Under each steered leg of a rover hangs a box with the wheel's drive in it. Design the piece that carries drive and box from the steering hub. Datum: the steering axis on the piece's top; x points outboard.

- Hub above: a 7.8 mm pilot 1.8 mm long, a 24 mm face, and four M3 screws on an 18 mm circle, at 45 degrees to x.
- Drive: its flat face stands upright at x = 45, with the axle 20.5 mm down. It has a 22 mm nose, and four M2.5 threads at 11.5 mm to each side and 10 mm above and below the axle.
- Box tray: 56 mm wide and 35 mm high, its top 3 mm down, from x = -35 to 44.7; its uppermost 5 mm end at x = 41.7, which leaves room for a bend. It takes M2.5 screws at x = -31, 17 and 37, 20.5 mm either side.
- Within 24 mm of the axis, only 1 mm is free above the piece outside the hub.
- Worst load: 100 N upward on the tread at x = 94.
- Two a year; used in water.

The wheel's load enters at an upright face and leaves through a level one, so I make both from one blank with a single bend. A joint at that corner would carry the full moment.

Thickness is the main choice. At the tray's screws, 17 mm from the axis, the knock bends the plate with 100 x 77 = 7.7 N m. The 50.2 x 3 mm left beside their holes sees 102 MPa, even without help from the tray. At 2 mm it would be 230 MPa, above the roughly 190 MPa at which 5052-H32 yields. So it is 3 mm.

The wall reaches 38 mm down and closes the tray's open end. An 8 mm hole takes the hub's pilot and centres the foot on the steering axis; a 22.3 mm hole passes the drive's nose. Laser and brake form the plate, and the screw holes are drilled in a jig after folding, since the bend would scatter their distance from the wall.

The part in build123d (millimetres):

```python
"""Foot lid. Of a swivelling foot: it hangs on the swivel hub."""

import math
from build123d import *

HULL_T = 1.5
PLATE_T = 3
CLEAR = {2: 2.4, 2.5: 2.9, 3: 3.4, 6: 6.6}  # ISO 273 medium
AXLE_Z = 60
SWIVEL_X = 186  # the steering axis, from the rover's middle
BOX_X0, BOX_X1, BOX_W, BOX_H, BOX_T, LID_T = 151, 234, 56, 38, HULL_T, PLATE_T
BOX_TOP_Z = AXLE_Z + (BOX_H + LID_T) / 2
LID_SCREW_Y, LID_SCREW_XS = 20.5, (203, 223)  # their nut bars lie clear of the bends
LID_HEEL_SCREW_X = 155  # on the swivelling legs only
HOUSING_HOLES = [(x, y) for x in (-11.5, 11.5) for y in (-10, 10)]
NOSE_HOLE = 22.3
SWIVEL_PCD = 18
SWIVEL_PILOT_HOLE = 8


def polar(radius, degrees):
    return Vector(radius * math.cos(math.radians(degrees)), radius * math.sin(math.radians(degrees)))


def ring_of(diameter, count, start=0):
    return [tuple(polar(diameter / 2, start + 360 * i / count))[:2] for i in range(count)]


SWIVEL_SCREWS = ring_of(SWIVEL_PCD, 4, 45)


def nearest(vertices, *points):
    return [vertices.sort_by_distance(tuple(p))[0] for p in points]


LID_SCREWS = [(x - SWIVEL_X, way * LID_SCREW_Y) for x in LID_SCREW_XS for way in (-1, 1)]
LID_HEEL_SCREWS = [(LID_HEEL_SCREW_X - SWIVEL_X, way * LID_SCREW_Y) for way in (-1, 1)]


def drive_lid():
    """Top and outboard wall. The origin is on the top, on the swivel axis."""
    x0, x1 = BOX_X0 - SWIVEL_X, BOX_X1 - SWIVEL_X
    with BuildPart() as lid:
        with BuildSketch(Plane.XZ) as section:
            Polygon((x0, 0), (x0, -LID_T), (x1 - LID_T, -LID_T), (x1 - LID_T, -BOX_H), (x1, -BOX_H), (x1, 0), align=None)
            fillet(nearest(section.vertices(), (x1 - LID_T, -LID_T)), LID_T)
            fillet(nearest(section.vertices(), (x1, 0)), 2 * LID_T)
        extrude(amount=BOX_W / 2, both=True)
        fillet(lid.edges().filter_by(Axis.X).group_by(Axis.Z)[0], 2 * BOX_T)
        with Locations(*LID_SCREWS):
            Hole(CLEAR[2.5] / 2)
        with Locations(Plane.YZ.offset(x1) * Pos(0, AXLE_Z - BOX_TOP_Z)):
            Hole(NOSE_HOLE / 2, LID_T)
            with Locations(*HOUSING_HOLES):
                Hole(CLEAR[2.5] / 2, LID_T)
    return lid.part


with BuildPart() as lid:
    add(drive_lid())
    Hole(SWIVEL_PILOT_HOLE / 2)
    with Locations(*SWIVEL_SCREWS):
        Hole(CLEAR[3] / 2)
    with Locations(*LID_HEEL_SCREWS):
        Hole(CLEAR[2.5] / 2)

result = lid.part
```
